The front drive module of a heavy vehicle hangs under a deck that is higher than the module's top. Two of these pieces, one ahead of the swivel axis and one behind it, bridge the gap.

Places are from the swivel axis: x across, y along.
- Above: a flat seat at 400 mm from the floor, x ±135, y 215 to 290. M12 screws come down through it at x ±90, y 237 and 277, and reach 25 mm below it.
- Below: the module's shims meet it at 340 mm, over x ±155 and y 222 to 258. M16 screws come up at x ±135, y 240, and reach 15 to 19 mm in.
- A wall stands at y 290. Beside the piece ahead of the swivel axis, walls also stand at x ±158.
- Load: up to 29 kN upward from the module's springs. When the vehicle is lifted, half the module hangs on it, about 1.2 kN. The drives push it sideways, in any direction, with up to 4.8 kN. They push at the floor, 340 mm lower, and so tip the module: that adds about 7 kN, up on one piece and down on the other, or 1.6 kN m along each piece when they push across.
- It goes in from below, after painting.
- 60 a year.

The large load only squeezes this piece: 29 kN over a shim of about 310 x 36 mm is 2.6 MPa, and the tipping brings it to 5.4 at most, at one end of the shim. The screws carry the hanging module and hold the sideways push by friction: at class 8.8 the two M16 clamp with about 160 kN and the four M12 with about as much, so even at a friction of 0.1 each set holds 16 kN against 4.8. The tipping pulls on a set with about 7 kN, or on one end of it with up to 11, where about 80 clamp: nothing opens, and 15 kN of hold are left. So a solid block of S235 does it, sawn from flat bar and tapped. A welded box would need flat faces machined after welding.

It is 60 mm high, the distance between seat and shims. The length of 310 backs the whole shim, leaves 12 mm of steel beyond the M16 threads and clears the walls at its ends by 3 mm. In y it runs from 219 to 289, which clears the wall by 1 mm and takes in both rows of M12 screws.

Four M12 threads enter from the top and two M16 from below, each 30 mm deep, so the screws never reach the bottom. They are blind and lie 45 mm apart along the beam, so the two sets don't meet.

CAD program (FreeCAD, mm):

```python
"""Hanger beam. It fills the height between the seat above and the module's shims.
x and y are from the swivel axis; z = 0 is the beam's underside, 340 from the floor."""

import math
import FreeCAD as App
import Part
from FreeCAD import Vector

HEIGHT = 440
HEAVY = 20
MEDIUM = 15
UNDER_DECK = HEIGHT - HEAVY
STEP_Z = 355
UNDER_STEP = STEP_Z - MEDIUM
HANGER_X = 90
HANGER_Y = (237, 277)
HEAD_BOLTS = (270, 480)
BEAM_L, BEAM_Y = 310, (219, 289)
PITCH = {3: 0.5, 4: 0.7, 5: 0.8, 6: 1, 8: 1.25, 10: 1.5, 12: 1.75, 16: 2, 20: 2.5}


def drill(d, depth, at, along, point=True):
    """A hole from a point along a direction; a blind one ends in the drill's cone."""
    hole = Part.makeCylinder(d / 2, depth, at, along)
    if point:
        tip = Part.makeCone(d / 2, 0, d / 2 / math.tan(math.radians(59)), at + along * depth, along)
        hole = hole.fuse(tip)
    return hole


def tapped(m, depth, at, along):
    """A blind thread, with the tap drill's hole three pitches deeper."""
    thread = drill(m, depth, at, along, point=False)
    return thread.fuse(drill(round(m - PITCH[m], 1), depth + 3 * PITCH[m], at, along))


HANGER_BOLTS = [(s * HANGER_X, y) for s in (-1, 1) for y in HANGER_Y]

high = UNDER_DECK - HEAVY - UNDER_STEP
beam = Part.makeBox(BEAM_L, BEAM_Y[1] - BEAM_Y[0], high, Vector(-BEAM_L / 2, BEAM_Y[0], 0))
for x, y in HANGER_BOLTS:
    beam = beam.cut(tapped(12, 30, Vector(x, y, high), Vector(0, 0, -1)))
for s in (-1, 1):
    beam = beam.cut(tapped(16, 30, Vector(s * HEAD_BOLTS[0] / 2, HEAD_BOLTS[1] / 2, 0), Vector(0, 0, 1)))

result = beam.removeSplitter()
Part.show(result)
```
